The turntable of a foundry manipulator runs on a toothed slewing ring above a fixed deck. Falling sand and hands must be kept away from the teeth. Design the guard that hangs from the turntable and turns with it. Datum: slewing axis and turntable underside.

- Turntable edge: radius 540 mm; its underside is 100 mm above the deck.
- Ring teeth reach radius 460 mm and stand from 8 to 78 mm below the turntable's underside.
- Fixed rubber stops on the deck reach radius 523 mm and stand 80 mm high.
- Limit switches hang outside, from radius 570 mm.
- A separate guard covers the drive pinion and meets this one 44° to each side of the pinion's centreline.
- Load: knocks from dropped tools and lumps of sand.
- Needed: 12 a year.

The guard has to pass between stops at radius 523 and the table's edge at 540. I make it a strip of 8 mm S355, laser-cut and rolled to an outside radius of 534. That leaves 6 mm of table outside it as land for a fillet weld. The inside radius is 526, so the stops clear it by 3 mm. This is the tight place, and the roundness must be checked there after welding.

The strip is 93 mm high. It covers the ring's teeth and hangs 7 mm above the deck. A strip 82 mm high would let more grit pass under it, but its gap would not keep fingers out: behind an 18 mm slot ISO 13857 asks for 120 mm, and the teeth begin 534 − 460 = 74 mm behind the strip's outer face. Behind 7 mm, 20 mm is enough. The deck must be kept swept, so that grit lying there does not jam the strip. It spans 272°, and its square ends butt against the pinion's guard. That guard is only 82 mm high, because it passes over the limit switches' cams, which stand 12 mm above the deck. The pinion's teeth begin 54 mm behind its face, so its designer is asked for an outward lip 66 mm wide round its foot: 54 + 66 = 120 mm. At 8 mm thick the strip withstands knocks and can be welded to a heavy turntable without burning through.

The part in CadQuery (millimetres):

```python
"""Skirt. Its lower edge lies on z = 0 and the turntable's underside on z = 93; Z is the slewing axis, and one end lies on +X."""

import math
import cadquery as cq

SLEW_MODULE = 10
RING_TEETH = 90
PINION_TEETH = 17
SLEW_CENTRES = SLEW_MODULE * (RING_TEETH + PINION_TEETH) / 2
TABLE_R = 540
LOBE_R = 155
SKIRT_T, SKIRT_H, SKIRT_INSET = 8, 93, 6  # the height leaves 7 over the deck, which keeps fingers from the teeth
LOBE_ANGLE = math.degrees(math.acos((TABLE_R - LOBE_R) / SLEW_CENTRES))

radius = TABLE_R - SKIRT_INSET
skirt = (
    cq.Workplane("XZ")
    .moveTo(radius - SKIRT_T, 0)
    .rect(SKIRT_T, SKIRT_H, centered=False)
    .revolve(360 - 2 * LOBE_ANGLE, (0, 0, 0), (0, 1, 0))
)

result = skirt
```
